Each of a fogger's two carburettors bolts to the end of a short intake tube that comes off the hot engine. Design the plate between them, which will be welded to the tube.

Datum: the middle of the carburettor's outlet, which is 20 mm in bore. Its face is 30 mm wide and 58 mm high, with M5 threads 10 mm deep, 21 mm above and below the middle. Hexagon bolts M5 x 12 with heads 8 mm across flats come from the tube's side.

The tube is stainless, 25 mm outside with a 1.5 mm wall. Its end is cut at an angle, centred on the outlet, and meets the plate 42 degrees off square, leaning sideways. The second carburettor's middle is 94 mm away on that side.

A carburettor weighs 0.4 kg. Petrol, heat, vibration. 120 a year.

The slanting tube shapes this plate. Cut at 42 degrees, its 25 mm outside becomes an oval 34 mm wide, which is wider than the carburettor's own 30 mm face. So the plate bellies out to 43 mm in the middle and leaves about 4.5 mm on each side for the weld. Above and below it narrows to rounded ends, 58 mm apart, the height of the carburettor's face.

The load is slight, so 3 mm of 304 is enough. It welds to the stainless tube and stands heat and petrol. It also leaves 9 mm of each M5 x 12 bolt for the 10 mm threads.

The middle hole is 20 mm, as the outlet's. The 5.5 mm bolt holes lie 21 mm out, where the bolt heads clear the tube by nearly 4 mm. Laser cutting makes the whole outline, and tumbling takes off the burr.

The model, in build123d:

```python
"""Carburettor flange. x points up, and z = 0 lies on the carburettor's face."""

import math
from build123d import *

WALL = 3.04
CLEAR = {3: 3.4, 4: 4.5, 5: 5.5, 6: 6.6, 8: 9, 10: 11}  # clearance holes
CARB_SCREW_Z = 21


def face_of(edges):
    face = Face(Wire(edges))
    return face if face.normal_at().Z > 0 else -face


def contour(*corners):
    """A flat outline through corners (x, y) or (x, y, radius)."""
    runs = []
    for before, corner, after in zip(corners[-1:] + corners[:-1], corners, corners[1:] + corners[:1]):
        at, radius = Vector(*corner[:2]), corner[2] if len(corner) > 2 else 0
        back, on = (Vector(*before[:2]) - at).normalized(), (Vector(*after[:2]) - at).normalized()
        half = math.radians(back.get_angle(on)) / 2
        reach = radius / math.tan(half)
        runs.append((at + back * reach, at + (back + on).normalized() * (radius / math.sin(half) - radius), at + on * reach))
    edges = []
    for (start, middle, end), following in zip(runs, runs[1:] + runs[:1]):
        if (end - start).length > 1e-6:
            edges.append(Edge.make_three_point_arc(start, middle, end))
        if (following[0] - end).length > 1e-6:
            edges.append(Edge.make_line(end, following[0]))
    return face_of(edges)


with BuildPart() as plate:
    with BuildSketch():
        add(contour((CARB_SCREW_Z + 8, -8, 7), (CARB_SCREW_Z + 8, 8, 7), (0, 24, 18), (-CARB_SCREW_Z - 8, 8, 7), (-CARB_SCREW_Z - 8, -8, 7), (0, -24, 18)))
        Circle(10, mode=Mode.SUBTRACT)
        with Locations((-CARB_SCREW_Z, 0), (CARB_SCREW_Z, 0)):
            Circle(CLEAR[5] / 2, mode=Mode.SUBTRACT)
    extrude(amount=WALL)

result = plate.part
```
